Shop air at 4 to 8 bar must lift a lever by 6 mm to free the latch of a hand-turned indexing table, 5 million times in dry halls, by one piston in each of 200 tables a year. Heights count from the face of the cylinder's cap, on which the piston rests: the bore is Ø21 mm up to 4 mm and Ø20 mm from there to 16.5 mm, where a lip with a Ø16 mm opening ends it, and the air comes in from the side by a Ø2.5 mm hole centred at 2 mm. The lever's steel nose, R2.5 mm and 5 mm wide, stands over the piston at 10.5 mm and brings it back by a spring; a 16 × 2 mm O-ring seals it, the push at 8 bar is 0.8 × 314 = 251 N, and for service it must come out downward.

The lever's nose presses on one line of the crown millions of times, and water in shop air would rust a plain steel. I turn the piston from stainless 420, harden it and grind it to Ø19.92 mm, 0.04 mm a side under the bore before its hard coat.

It is 10.5 mm high: at rest it touches the nose, and after 6 mm its rim meets the lip. The lowest 3.5 mm is only Ø16 mm, so the side hole opens into a free ring and not against the piston's wall. A pad of Ø7 × 0.3 mm keeps the rest of the foot off the cap, and the air gets under it at once.

The groove, Ø16.45 × 2.6 mm, leaves (20 - 16.45) / 2 = 1.78 mm for the 2 mm cord, a squeeze of about 11 %. It has 2.2 mm of metal above and below. An M4 thread in the foot lets the piston be drawn out downward.

The model, in OpenSCAD:

```openscad
// Piston.

$fn = 96;

M4 = [4, 0.7];
EDGE = 0.5;
SMALL_EDGE = 0.25;
DRILL_POINT = 140;
PISTON_PLAY = 0.08;  // the cylinder's hard coat takes up 0.03
CYLINDER_D = 20;
PISTON_Z = 11.5;
PISTON_H = 10.5;
PISTON_FOOT_D = 16;
PISTON_FOOT_H = 3.5;
PISTON_PAD_D = 7;
PISTON_PAD_H = 0.3;  // lets the air under the piston
PISTON_TAP_DEPTH = 5.5;  // M4 to draw it out by
SEAL_GROOVE_D = 16.45;
SEAL_GROOVE_W = 2.6;
PISTON_SEAL_Z = 18.5;
eps = 0.01;

// The tap drill.
function core_d(thread) = thread[0] - thread[1];

// How deep the tap drill goes for a blind thread.
function core_depth(thread, depth) = depth + 3 * thread[1];

// The modules below draw (radius, z) outlines of turned shapes.

// A hole with a chamfered mouth, upward from z = 0.
module plain_hole(d, depth, edge = SMALL_EDGE) {
    polygon([
        [0, -eps],
        [d / 2 + edge + eps, -eps],
        [d / 2, edge],
        [d / 2, depth],
        [0, depth]
    ]);
}

// A hole that ends in the drill's point, upward from z = 0.
module drilled_hole(d, depth) {
    polygon([
        [0, -eps],
        [d / 2, -eps],
        [d / 2, depth],
        [0, depth + d / 2 / tan(DRILL_POINT / 2)]
    ]);
}

// A chamfered thread with its tap drill.
module tapped_hole(thread, depth) {
    plain_hole(thread[0], depth);
    drilled_hole(core_d(thread), core_depth(thread, depth));
}

// A groove round the outside, with rounded corners at its root.
module groove(root_d, outer_d, from_z, width, corner_r) {
    translate([root_d / 2, from_z])
        offset(r = corner_r) offset(delta = -corner_r)
            square([(outer_d - root_d) / 2 + corner_r, width]);
}

// The head and its foot, with a fillet between them.
module body() {
    r = (CYLINDER_D - PISTON_PLAY) / 2;
    foot_r = PISTON_FOOT_D / 2;
    polygon(concat(
        [[0, PISTON_PAD_H], [foot_r, PISTON_PAD_H]],
        [for (i = [0 : 24])
            let (a = 180 - 90 * i / 24)
            [foot_r + EDGE + EDGE * cos(a), PISTON_FOOT_H - EDGE + EDGE * sin(a)]],
        [
            [r - SMALL_EDGE, PISTON_FOOT_H],
            [r, PISTON_FOOT_H + SMALL_EDGE],
            [r, PISTON_H - SMALL_EDGE],
            [r - SMALL_EDGE, PISTON_H],
            [0, PISTON_H]
        ]
    ));
}

// Single-acting; the return spring holds it on the cap through the lever
groove_z = PISTON_SEAL_Z - PISTON_Z - SEAL_GROOVE_W / 2;

rotate_extrude()
    difference() {
        union() {
            body();
            square([PISTON_PAD_D / 2, PISTON_H]);
        }
        groove(SEAL_GROOVE_D, CYLINDER_D, groove_z, SEAL_GROOVE_W, EDGE);
        tapped_hole(M4, PISTON_TAP_DEPTH);
    }
```
